The whole gripper of a slab loader hangs from its mast by this plate, one a machine and 30 a year, in wet quartz dust. About the plate's centre, two 80 mm square frame tubes run beneath it along x at y ±220 mm and serve as sealed vacuum tanks that must not be pierced; on top comes the mast's foot, 330 by 520 by 15 mm, with eight 17.5 mm holes at x ±140, y ±75 and ±225 mm, and a valve plate begins at x −175 mm. Gripper and slab pull down with up to 17 kN when the lift starts hard, and a buffer hit adds 3.4 kN m about y and 15 kN along x.

Four of the eight holes lie right above the vacuum tanks, so nuts underneath are impossible. The threads must be in the plate, and the bolts must end inside it.

That sets the thickness. An M16 × 35 bolt passes a 3 mm washer and the 15 mm foot and leaves 17 mm for the thread. In 20 mm of S235 its tip stays 3 mm above the tank.

The plate matches the mast's foot at 330 × 520 mm. It thus reaches the outer faces of both tubes at y ±260 and stays 10 mm short of the valve plate.

Each bolt takes 17 / 8 = 2.1 kN from the pull, and 3.4 kN m / (0.28 m × 4) = 3 kN of tension and 15 / 8 = 1.9 kN of shear from the buffer hit, which is little for M16. The outline is laser cut, with corners rounded to 10 mm, and the holes are drilled and tapped.

CAD program (CadQuery, mm):

```python
"""Mount plate."""

import cadquery as cq

MOUNT, MOUNT_T, MOUNT_HOLES = (330, 520), 20, ((140, 75), (140, 225))
SIDES = (-1, 1)


def corners(x, y):
    """The point and its mirror images."""
    return sorted({(a * x, b * y) for a in SIDES for b in SIDES})


def plate(length, width, thickness, holes=None, corner=0):
    """A centred rectangular plate; holes: {diameter: points}."""
    part = cq.Workplane("XY").box(length, width, thickness, centered=(True, True, False))
    if corner:
        part = part.edges("|Z").fillet(corner)
    for d, points in (holes or {}).items():
        part = part.faces(">Z").workplane(origin=(0, 0, 0)).pushPoints(points).hole(d)
    return part


def anchor_points(anchors):
    return [p for anchor in anchors for p in corners(*anchor)]


MOUNT_BOLTS = anchor_points(MOUNT_HOLES)

result = plate(*MOUNT, MOUNT_T, {16: MOUNT_BOLTS}, 10)
```
